Two cables, 20 and 12 mm thick, rise through the hollow middle of a robot's swing drive. A tube must keep them apart from the greased gears, and keep the grease in.

Take the top face of the motor plate as zero. The plate turns with the robot and has a 60 mm bore, 22 mm deep, which holds the tube. Between 183 and 193 mm below zero, a lip seal for a 60 mm shaft sits in the fixed base. Between them the gears leave a 66 mm bore. On the top face a motor flange begins 35 mm from the axis. Split rubber grommets for a 52 mm hole, 20 mm deep, grip the cables at both ends of the tube.

The tube turns half a turn either way in the seal, at up to 100°/s. Yearly need: 800.

Grommets and seal set the two diameters, 52 mm inside and 60 mm outside, which leaves a 4 mm wall and 3 mm of air to the gears. I turn it from hollow bar in S355. At 100°/s the surface passes the lip at only 52 mm/s, so a turned track will do.

The top 22 mm are 0.1 mm larger and press into the plate, which holds the tube and closes that joint to grease. A collar above, 6 mm thick, stops the tube at its depth. It is 68 mm across, because the motor flange starts 35 mm from the axis.

The lower end goes 10 mm past the seal, so the lip never runs near an edge. The tube comes down through the lip, which needs a lead-in from 56 mm at 30° or less. A plain 1 mm chamfer would start at 58 mm and stand at 45°, so it could turn the lip over or cut it. The end is therefore a taper 4 mm long, from 60 down to 56 mm, which stands at 27° and has its edges rounded; almost 6 mm of full diameter are left past the seal. The tube is 209 mm long, and the bore is plain, so each grommet goes in from its own end.

CAD program (CadQuery, mm):

```python
"""Cable tube. Z points up; the motor plate's top face, the brief's zero, is at z = 415."""

import cadquery as cq

TIGHT = 0.1
SWING_MOTOR_FACE = 415
SWING_PLATE_ROOF = 393
LEAD_IN = [(28, 212, 0.5), (30, 216, 1)]  # the taper that opens the seal's lip, as corners (radius, z, rounding)

bottom, top = 212, 421
bore, tube, collar = 52 / 2, 60 / 2, 68 / 2
seat = (60 + TIGHT) / 2
chamfer = 1

half_section = [
    *[(r, z) for r, z, _ in LEAD_IN],
    (tube, SWING_PLATE_ROOF),
    (seat, SWING_PLATE_ROOF),
    (seat, SWING_MOTOR_FACE),
    (collar - chamfer, SWING_MOTOR_FACE),
    (collar, SWING_MOTOR_FACE + chamfer),
    (collar, top - chamfer),
    (collar - chamfer, top),
    (bore + chamfer, top),
    (bore, top - chamfer),
    (bore, bottom + chamfer),
    (bore + chamfer, bottom),
]

part = cq.Workplane("XZ").polyline(half_section).close().revolve(360, (0, 0, 0), (0, 1, 0))

for radius, z, rounding in LEAD_IN:
    part = (
        part.edges("%CIRCLE")
        .filter(lambda e: abs(e.radius() - radius) < 0.01 and abs(e.Center().z - z) < 0.01)
        .fillet(rounding)
    )

result = part
```
